After wiring a jack, the installer swings a lever round the cable to grip it. All positions are from the lever's pivot pin, seen along the cable, with the lever shut.

- Pin: 1.6 mm across with two level flats 1.5 mm apart, fixed at both ends between walls 3.85 mm apart. The lever must go on without tools.
- Cable: 5 to 8.5 mm, centred 6.3 mm to the right of the pin.
- Under the cable is a sliding saddle with a round keel of 1.1 mm radius. The lever lifts it by up to 4.3 mm; at the top the keel's lowest point is 1.9 mm below the pin's level.
- A fixed catch faces inward on the right, at a radius of 12.8 mm, 5° to 9° above the pin's level.
- It must hold in steps of about half a millimetre of lift, for years, and be released by hand.
- Dry rooms, −20 to +70 °C; V-0 material.
- 500,000 a year.

Years of steady load at up to 70 °C call for a stiff plastic that creeps little, so I use glass-filled nylon, PA6-GF30 V0. The lever is one flat profile, 3.4 mm wide, which moulds without slides.

A cradle of 4.3 mm inner radius runs under the keel. Past it the strip goes up beside the cable and doubles back as a toothed arm 0.7 mm thick, which can spring inward past the catch. Eight teeth at 4.7° give 6.3 × sin 4.7° = 0.5 mm of lift each. They are hooked, so the cable's push draws them onto the catch.

The eye has a 1.7 mm bore and a 1.45 mm mouth, which snaps over the 1.5 mm flats when the lever is swung 235° open. Shut, the mouth faces away from the load.

A thumb knob closes the lever and tabs on the arm's end release it. On thick cable the catch sits near the fold, where the arm is stiffer, so it must be pressed just under the catch.

CAD program (CadQuery, mm):

```python
"""Cable clamp. Drawn shut and flat, about its pin."""

from math import cos, radians, sin
import cadquery as cq

gap = 0.1
pin_x, pin_z, pin_d = -6.3, -0.7, 1.6
clamp_w = 3.4
clamp_t = 1.6
cradle_r, cradle_z = 4.3, 1.7
hairpin_r, back_r, arm_r, root_r, tooth_r, tab_r, hairpin_end = 10.5, 11.5, 12.05, 12.75, 13.2, 13.7, 35
knob_r, knob_at, knob_d = 11.5, -15, 1.6
tooth_at, tooth_pitch, tooth_land, tooth_hook, teeth = 8, 4.7, 1.1, 1.6, 8
eye_r = 1.65
mouth_w = 1.45
mouth_at = 235


def upright_edge(u, v):
    """Selects the upright edge at (u, v)."""
    return cq.selectors.NearestToPointSelector((u, v, clamp_w / 2))


def outline(*corners):
    """A plate from its corners, (u, v) or (u, v, radius)."""
    plate = cq.Workplane("XY").polyline([c[:2] for c in corners]).close().extrude(clamp_w)
    for u, v, *radius in corners:
        if radius:
            plate = plate.edges(upright_edge(u, v)).fillet(radius[0])
    return plate


def polar(r, angle, centre=(0, 0)):
    return centre[0] + r * cos(radians(angle)), centre[1] + r * sin(radians(angle))


def sector(r0, r1, start, end, centre=(0, 0)):
    """A piece of a ring about the centre."""
    mid = (start + end) / 2
    return (
        cq.Workplane("XY")
        .moveTo(*polar(r0, start, centre))
        .threePointArc(polar(r0, mid, centre), polar(r0, end, centre))
        .lineTo(*polar(r1, end, centre))
        .threePointArc(polar(r1, mid, centre), polar(r1, start, centre))
        .close()
        .extrude(clamp_w)
    )


pin_r, centre, head = pin_d / 2, (-pin_x, cradle_z - pin_z), tooth_at + teeth * tooth_pitch

# cradle under the saddle
clamp = sector(cradle_r, cradle_r + clamp_t, 200, 345, centre)
clamp = clamp.intersect(cq.Workplane("XY").circle(back_r).extrude(clamp_w))

# up to the tip, and back as the toothed arm
clamp = (
    clamp.union(sector(hairpin_r, back_r, 2, hairpin_end))
    .union(sector(arm_r, root_r, -8, hairpin_end))
    .union(outline(polar(hairpin_r, hairpin_end), polar(root_r, hairpin_end), polar(root_r, head - 3),
                   polar(root_r - gap, head - 0.3), (*polar(back_r, head + 1), 0.4)))
)
clamp = clamp.edges(
    upright_edge(*polar(back_r, hairpin_end)) + upright_edge(*polar(arm_r, hairpin_end))
).fillet(0.25)

for a in (tooth_at + i * tooth_pitch for i in range(teeth)):  # hooked, so that the cable's push draws them onto the catch
    clamp = clamp.union(outline(polar(root_r - gap, a + tooth_hook), polar(tooth_r, a), polar(tooth_r, a + tooth_land),
                                polar(root_r - gap, a + tooth_pitch - 0.3)))

for start, end in ((-2.5, 1.5), (-8, -5)):  # release tabs
    clamp = clamp.union(outline(polar(root_r - 0.2, start), (*polar(tab_r, start), 0.25), (*polar(tab_r, end), 0.25),
                                polar(root_r - 0.2, end)))

# thumb knob on its stem
stem_l = knob_d + 0.4
knob = (
    cq.Workplane("XY")
    .circle(knob_d / 2)
    .extrude(clamp_w)
    .union(cq.Workplane("XY").center(-stem_l / 2, 0).rect(stem_l, knob_d - 0.4).extrude(clamp_w))
    .rotate((0, 0, 0), (0, 0, 1), -50)
    .translate((*polar(knob_r, knob_at), 0))
)
clamp = clamp.union(knob)

# shank
clamp = clamp.union(outline(polar(eye_r, 68), polar(eye_r, -102), polar(cradle_r + clamp_t, 252, centre),
                            polar(cradle_r + 0.5, 230, centre), polar(cradle_r, 200, centre)))

# the eye clips on the pin; its mouth faces away from the load
half = [(0, mouth_w / 2), (pin_r, mouth_w / 2), (2.4, 1.1)]
mouth = outline(*half, *[(u, -v) for u, v in half[::-1]]).rotate((0, 0, 0), (0, 0, 1), mouth_at)
clamp = (
    clamp.union(cq.Workplane("XY").circle(eye_r).extrude(clamp_w))
    .cut(cq.Workplane("XY").circle(pin_r + gap / 2).extrude(clamp_w))
    .cut(mouth)
)

# ejector's pad
pad = cq.Workplane("XY").center(*polar(cradle_r + clamp_t / 2, 310, centre)).circle(0.55).extrude(gap / 2)

result = clamp.cut(pad)
```
